The back half of a toy robot's white head, seen from all sides and knocked often. 100,000 a year.

Datum is the head's centre: x sideways, y up, z forward from the seam. The outline at the seam is an oval with half axes of 55.2 and 46.4 mm, and the head may reach 41 mm back.
- The front half has a lip 1.5 mm high and 0.9 mm thick, 1 mm in from the outside, and four 5 mm screw bosses at x ±33, y ±27 that end at z +9. Screws are 2.3 × 8 mm, from behind. The lip runs only from x 22 to 42.3 on either side, above and below, and leaves neck, crown and ears free.
- The neck's pivot is a 5.8 mm spigot at the centre. A wave washer presses on this part at z −2 with 15 N; a 9 mm washer and a screw hold it from behind. The 20 mm neck needs 10 degrees of tilt each way, and must stop there. A 1.5 mm shutter on the neck closes its slot from inside the head: it curves about the centre with an outer radius of 41.6 mm, 36 degrees each way from straight down, and reaches z ±11.
- Ear rings 34.4 mm across lie on the x axis, with flanges 36.6 mm across from x 45.3 to 46.6.
- A crown plate, 38 mm wide, covers the seam on top. An oval boss under it, 32 mm wide and 25 mm from front to back, carries a touch foil and comes through the shell.

The head must survive a 67 N pull and 0.9 m drops.

I mould it in ABS, which takes knocks and needs no paint in white. The wall is 2 mm, and the skin leans 1.5 degrees so that it draws straight back.

The screws enter from behind through wells that run forward past the seam to the front's bosses at z +9. Their 1.6 mm floors leave 6.4 mm of each 8 mm screw for the thread. A rebate takes the front's lip.

A central well carries the neck. Its 2 mm floor has a 6 mm hole for the spigot and faces the wave washer. The 10.6 mm bore behind it lets the 9 mm washer and screw in from outside the shell's back. The slot for the neck is shaped so that its ends meet the post at 10 degrees. Round screw wells would stop the head sooner: at 9.7 degrees a corner of the neck's shutter would meet a lower well, and at 10 it would be 0.2 mm inside it. So each lower well has a flat 0.5 mm deep on that side, which the corner clears by 0.3 mm at full tilt. The flat leaves 0.8 mm of the well's 1.3 mm wall there, and takes a twentieth of its section.

Pairs of ribs trap the ear flanges, so the ears need no screws. Each side has 0.3 mm at the seam, which the ribs' draft narrows to 0.08 mm at the flange's back. Where ribs and bosses meet the skin, 0.5 mm radii ease the stress of a drop. The crown lies in a 0.8 mm recess.

The part in build123d (millimetres):

```python
"""Head rear."""

import functools
import math
from bisect import bisect
from collections import namedtuple
from itertools import accumulate
from build123d import *

Form = namedtuple("Form", "rows along start end", defaults=("x", None, None))
TILT_END = 10
DRAFT = 0.7
SKIN_DRAFT = 1.5
ROOT_R = 0.5
WALL = 2
RIB = 1.3
INLAY = 0.8
LIP_H = 1.5
LIP_FROM = 1
PLAY = 0.1
LEAD_IN = 0.4
FAR = 50
CLEAR_D = 2.5
BOSS_D = 5
WELL_D = 7.4
HEAD_BORE = 4.8
WELL_FLOOR = 1.6
HEAD_A, HEAD_B, HEAD_C = 55.2, 46.4, 40.5
HEAD = Form(tuple((HEAD_A * math.sin(t), -HEAD_B * math.cos(t), HEAD_B * math.cos(t), (HEAD_C + (HEAD_B - HEAD_C) * math.sin(t) ** 6) * math.cos(t), 2)
                  for t in (math.radians(k) for k in range(-80, 81, 5))))
CROWN = ((0, 37.6), (11, 36.9), (13.5, 34.8), (19, 33.6), (19, 55))
FOIL_A = 15
FOIL_B = 11.5
EAR_D = 34.4
EAR_FROM = 45.3
EAR_FLANGE_T = 1.3
HEAD_SCREWS, HEAD_JOINT = [(x, y) for x in (-33, 33) for y in (-27, 27)], 9
NECK_D = 20
NECK_SLOT_R, GATE_FLAT = NECK_D / 2 + 3 * PLAY, 44.3  # a flat for the gate at the edge of the head's slot
BLADE_T = 2.4
PIVOT_D = 13.6
PIVOT_SPIGOT_D = 5.8
PIVOT_FLOOR = 2
PIVOT_BORE = 10.6
WAVE_GAP = 0.8
PIVOT_SEAT = -BLADE_T / 2 - WAVE_GAP
SHUTTER_R, SHUTTER_ARC, SHUTTER_TO = 41.6, 36, 11  # the neck's shutter: radius, degrees each way, and reach from the seam
WELL_FLAT = 0.5  # depth of the flats that let it pass


def closed(row, depth, power):
    """Rows that close the end of a form over depth: power 2 is a dome, more is squarer."""
    x, y0, y1, high, n0, n1, ridge = row
    sizes = (0.12, 0.2, 0.3, 0.4, 0.5, 0.6, 0.7, 0.8, 0.87, 0.93, 0.97, 0.99, 1)
    reach = lambda f: depth * (0.96 * (1 - (1 - f ** power) ** (1 / power)) + 0.04 * f)
    return [(x + reach(f), ridge + (y0 - ridge) * f ** (n1 / n0), ridge + (y1 - ridge) * f, high * f, n0, n1, ridge) for f in sizes]


def even(form):
    """The form's rows at even steps, on curves that pass through the given ones and never overshoot them."""
    rows = [(*r[:4], *(r[4] if isinstance(r[4], tuple) else (r[4], r[4])), r[5] if len(r) > 5 else (r[1] + r[2]) / 2) for r in form.rows]
    if form.start:
        rows = closed(rows[0], *form.start) + rows[1:]
    if form.end:
        rows = rows[:-1] + closed(rows[-1], -form.end[0], form.end[1])[::-1]
    steps = [math.hypot(b[0] - a[0], max(abs(v - u) for u, v in zip(a[1:4], b[1:4]))) for a, b in zip(rows, rows[1:])]
    rates = [[(v - u) / h for u, v in zip(a, b)] for a, b, h in zip(rows, rows[1:], steps)]
    slopes = [rates[0], *([2 * p * q / (p + q) if p * q > 0 else 0 for p, q in zip(a, b)] for a, b in zip(rates, rates[1:])), rates[-1]]
    out, count = [], min(max(round(sum(steps) / 2.4), 14), 40)
    for i in range(count):
        s, k = i * sum(steps) / (count - 1), 0
        while k < len(steps) - 1 and s > steps[k]:
            s, k = s - steps[k], k + 1
        t, h = s / steps[k], steps[k]
        out.append([(1 + 2 * t) * (1 - t) ** 2 * a + t * (1 - t) ** 2 * h * p + t * t * (3 - 2 * t) * b + t * t * (t - 1) * h * q for a, b, p, q in zip(rows[k], rows[k + 1], slopes[k], slopes[k + 1])])
    return out


def arch(x, y0, y1, high, n0, n1, ridge, slope, count=8):
    """Points over one row from parting to parting, closer where it bends; both flanks lean in by slope, the draft."""
    flanks = []
    for edge, n in ((y0, n0), (y1, n1)):
        lean = math.copysign(min(slope * high, 0.4 * abs(edge - ridge)), edge - ridge)
        turns = [(1 - math.cos(k * math.pi / 200)) * math.pi / 4 for k in range(201)]
        fine = [(ridge + (edge - ridge - lean * math.sin(t) ** (2 / n)) * abs(math.cos(t)) ** (2 / n), high * math.sin(t) ** (2 / n)) for t in turns]
        run = [0, *accumulate(map(math.dist, fine, fine[1:]))]
        run = [s / run[-1] * 0.65 + t / turns[-1] * 0.35 for s, t in zip(run, turns)]
        spots = [(bisect(run, k / count) - 1, k / count) for k in range(count)]
        flanks.append([Vector(x, *(a + (b - a) * (s - run[i]) / (run[i + 1] - run[i]) for a, b in zip(fine[i], fine[i + 1]))) for i, s in spots])
    return [*flanks[0], Vector(x, ridge, high), *flanks[1][::-1]]


@functools.cache
def net(form):
    """Points on the outside of a form, with the way inward at each, and the lean of each row at the parting."""
    rows = even(form)
    near = lambda items, k: (items[max(k - 1, 0)], items[min(k + 1, len(items) - 1)])
    leans = [math.tan(math.radians(SKIN_DRAFT)) * min(math.hypot(1, max(abs(b[1] - a[1]), abs(b[2] - a[2])) / (b[0] - a[0])), 4) for a, b in (near(rows, k) for k in range(len(rows)))]
    points = [arch(*row, lean) for row, lean in zip(rows, leans)]
    inward = []
    for k, row in enumerate(points):
        across = [Vector(0, leans[k], 1), *((b - a).normalized() * (c - b).length + (c - b).normalized() * (b - a).length for a, b, c in zip(row, row[1:], row[2:])), Vector(0, leans[k], -1)]
        inward.append([way.cross(b - a).normalized() for way, a, b in zip(across, *near(points, k))])
    return points, inward, leans


@functools.cache
def body(form, inset=0.0, side=1):
    """The half of a form on one side of its parting, as a smooth solid whose surface lies inset below the outside."""
    points, inward, leans = net(form)
    place = lambda p: Vector(p.X, p.Y, side * p.Z) if form.along == "x" else Vector(p.Y, p.X, side * p.Z)
    arches = []
    for k, (row, ways, lean) in enumerate(zip(points, inward, leans)):
        moved = [p + way * inset for p, way in zip(row, ways)]
        end_x = sum(p.X for p in moved) / len(moved)
        moved = [Vector(end_x if k in (0, len(points) - 1) else p.X, p.Y, p.Z if q.Z else 0) for p, q in zip(moved, row)]
        ends = [Vector(0, lean, 1) * moved[1].Z, Vector(0, lean, -1) * moved[-2].Z]
        arches.append(Edge.make_spline([place(p) for p in moved], [place(v) for v in ends], parameters=list(range(len(moved))), scale=False))
    skin = Shell.make_loft([Wire([a]) for a in arches]).faces()[0]
    rails, caps = ([e for e in skin.edges() if (abs((e @ 0.5).Z) < 1e-4) == flat] for flat in (True, False))
    chords = [Edge.make_line(e @ 0, e @ 1) for e in caps]
    faces = [skin, Face(Wire([*rails, *chords])), *(Face(Wire([e, c])) for e, c in zip(caps, chords))]
    solid = Solid(Shell(faces))
    if solid.volume > 0:
        return solid.fix()
    turned = [-face for face in faces]  # it came out inside out, and is sewn again
    return max((Solid(Shell(run)) for run in (turned, turned[::-1], faces[::-1])), key=lambda s: s.volume)


def grown(points, by):
    """An outline moved outward all round."""
    turn = math.copysign(by, sum(a[0] * b[1] - a[1] * b[0] for a, b in zip(points, [*points[1:], points[0]]))) * (1 if by >= 0 else -1)
    out = []
    for a, b, c in zip([points[-1], *points], points, [*points[1:], points[0]]):
        u, v = (Vector(q[1] - p[1], p[0] - q[0]).normalized() for p, q in ((a, b), (b, c)))
        move = (u + v) * (turn / (1 + u.dot(v)))
        out.append((b[0] + move.X, b[1] + move.Y, *b[2:]))
    return out


def both_sides(half):
    """A right half, from the middle out, with its left half."""
    return [*half, *((-p[0], *p[1:]) for p in half[::-1] if p[0])]


def block(points, z0, z1, draft=DRAFT, radius=0.0):
    """A prism on a polygon at z0 that narrows toward z1 by its draft; a negative draft widens it."""
    shrink = abs(z1 - z0) * math.tan(math.radians(draft))
    wires = [Wire.make_polygon([(p[0], p[1], z) for p in grown(points, -by)]) for z, by in ((z0, 0), (z1, shrink))]
    if radius:
        wires = [w.fillet_2d(radius - by, w.vertices()) for w, by in zip(wires, (0, shrink))]
        return Solid.make_loft(wires, ruled=True)
    low, high = ([Vector(p[0], p[1], z) for p in grown(points, -by)] for z, by in ((z0, 0), (z1, shrink)))
    flanks = [Face(Wire.make_polygon([low[k - 1], low[k], high[k], high[k - 1]])) for k in range(len(low))]
    return Solid(Shell([*map(Face, wires), *flanks])).fix()


def slab(x0, x1, y0, y1, z0, z1, draft=DRAFT, radius=0.0):
    return block([(x0, y0), (x1, y0), (x1, y1), (x0, y1)], z0, z1, draft, radius)


def post(x, y, d, z0, z1, draft=DRAFT):
    """A round post of diameter d at z0 that narrows toward z1 by its draft."""
    base = Plane((x, y, z0), x_dir=(0.6, 0.8, 0), z_dir=(0, 0, z1 - z0))
    return Solid.make_cone(d / 2, d / 2 - abs(z1 - z0) * math.tan(math.radians(draft)), abs(z1 - z0), base) if draft else Solid.make_cylinder(d / 2, abs(z1 - z0), base)


def mouth(x, y, d, z, side):
    """The lead-in of a hole that begins at z and runs toward side."""
    return post(x, y, d + 2 * (LEAD_IN + PLAY), z - side * PLAY, z + side * (LEAD_IN + PLAY), 45)


def rod(d, a, b):
    way = Vector(b) - Vector(a)
    return Solid.make_cylinder(d / 2, way.length, Plane(a, x_dir=way.cross(Vector(0, 0, 1)), z_dir=way))


def boss(x, y, z0, side, d=BOSS_D):
    return post(x, y, d, z0, side * FAR, -DRAFT)


def well(x, y, z0, side):
    """The bore in which a screw's head goes down to the floor of its well."""
    return boss(x, y, z0 + side * WELL_FLOOR, side, HEAD_BORE)


def well_hole(x, y, z0, side):
    return post(x, y, CLEAR_D, z0 - side * 0.5, z0 + side * (WELL_FLOOR + 0.5), 0)


def rim(form, outer, inner, z):
    """A band round the parting between two depths under the outside, from z = 0 to z."""
    flat = lambda inset: body(form, inset).faces().filter_by(GeomType.PLANE).sort_by(SortBy.AREA)[-1].outer_wire()
    return Solid.extrude(Face(flat(outer), [flat(inner)]), (0, 0, z))


def rebate(form):
    return rim(form, LIP_FROM - PLAY / 2, WALL + 0.4, -LIP_H - 2 * PLAY)


def rooted(room, where=lambda edge: True):
    """A shell's room, rounded where its ribs and bosses meet the skin."""
    room = room.solid()
    skin = room.faces().filter_by(GeomType.BSPLINE)
    return room.fillet(ROOT_R, [edge for face in skin for edge in face.edges() if abs((edge @ 0.5).Z) > PLAY and where(edge)])


def head_openings():
    """The neck's slot, whose ends stop the tilt, the ear holes, and the opening under the crown."""
    tilt, r = math.radians(TILT_END), NECK_SLOT_R
    with BuildPart() as slot:
        for drop in (HEAD_B - 12, HEAD_B + 6):
            with BuildSketch(Plane.XZ.offset(drop)):
                SlotCenterToCenter(2 * (drop * math.tan(tilt) + NECK_D / 2 / math.cos(tilt) - r), 2 * r)
        loft(ruled=True)
    with BuildPart() as crown:
        with BuildSketch(Plane.XZ.offset(-HEAD_B - 2)):
            Ellipse(FOIL_A + 1.3, FOIL_B + 1.3)
        extrude(amount=9)
    ears = [rod(EAR_D + 2 * PLAY, (s * (EAR_FROM + 0.5), 0, 0), (s * 60, 0, 0)) for s in (-1, 1)]
    return [slot.part.solid(), crown.part.solid(), *ears]


def gate_flat():
    return slab(-NECK_D, NECK_D, -FAR, -GATE_FLAT, -NECK_D, NECK_D, 0)


def ear_ribs(side):
    """Two ribs at each ear, between which its flange is trapped."""
    ribs = []
    for s in (-1, 1):
        inner = slab(s * (EAR_FROM - 0.3 - RIB), s * (EAR_FROM - 0.3), -30, 30, 0, side * 30, -DRAFT) - rod(EAR_D - 3, (0, 0, 0), (s * 60, 0, 0))
        ribs += [inner, slab(s * (EAR_FROM + EAR_FLANGE_T + 0.3), s * 60, -30, 30, 0, side * 30, -DRAFT)]
    return ribs


def crown_recess(side):
    return block(grown(both_sides(CROWN), PLAY), 0, side * FAR, -0.6) - body(HEAD, INLAY, side)


def pivot_well():
    return boss(0, 0, PIVOT_SEAT - PIVOT_FLOOR, -1, PIVOT_BORE)


def shutter_flats():
    """Flats on the lower wells, which face the corners of the neck's shutter at full tilt."""
    turn, flats = math.radians(SHUTTER_ARC + TILT_END), []
    for x, y in HEAD_SCREWS:
        if y < 0:
            way = math.atan2(-SHUTTER_R * math.cos(turn) - y, math.copysign(SHUTTER_R * math.sin(turn), x) - x)
            flat = slab(WELL_D / 2 - WELL_FLAT, WELL_D / 2 + 1, -3, 3, HEAD_JOINT + 1, -SHUTTER_TO - 1)
            flats.append(flat.moved(Pos(x, y, 0) * Rot(0, 0, math.degrees(way))))
    return flats


wells = [boss(x, y, HEAD_JOINT, -1, WELL_D) for x, y in HEAD_SCREWS] + [boss(0, 0, PIVOT_SEAT, -1, PIVOT_D)]
with BuildPart() as head:
    add(body(HEAD, 0, -1))
    add(rooted(body(HEAD, WALL, -1).cut(*wells, *ear_ribs(-1))), mode=Mode.SUBTRACT)
    add(rebate(HEAD).cut(slab(-21.7, 21.7, -60, 60, -3, 3, 0), slab(EAR_FROM - 2.7, 60, -40, 40, -3, 3, 0), slab(-60, 2.7 - EAR_FROM, -40, 40, -3, 3, 0)), mode=Mode.SUBTRACT)
    add([post(x, y, WELL_D, HEAD_JOINT, 0, -DRAFT) for x, y in HEAD_SCREWS])
    add(crown_recess(-1), mode=Mode.SUBTRACT)
    add([*head_openings(), gate_flat(), *shutter_flats()], mode=Mode.SUBTRACT)
    add([pivot_well(), *(well(x, y, HEAD_JOINT, -1) for x, y in HEAD_SCREWS)], mode=Mode.SUBTRACT)
    add([post(0, 0, PIVOT_SPIGOT_D + 2 * PLAY, 0, -6, 0), mouth(0, 0, PIVOT_SPIGOT_D + 2 * PLAY, PIVOT_SEAT, -1), *(well_hole(x, y, HEAD_JOINT, -1) for x, y in HEAD_SCREWS)], mode=Mode.SUBTRACT)

result = head.part
```
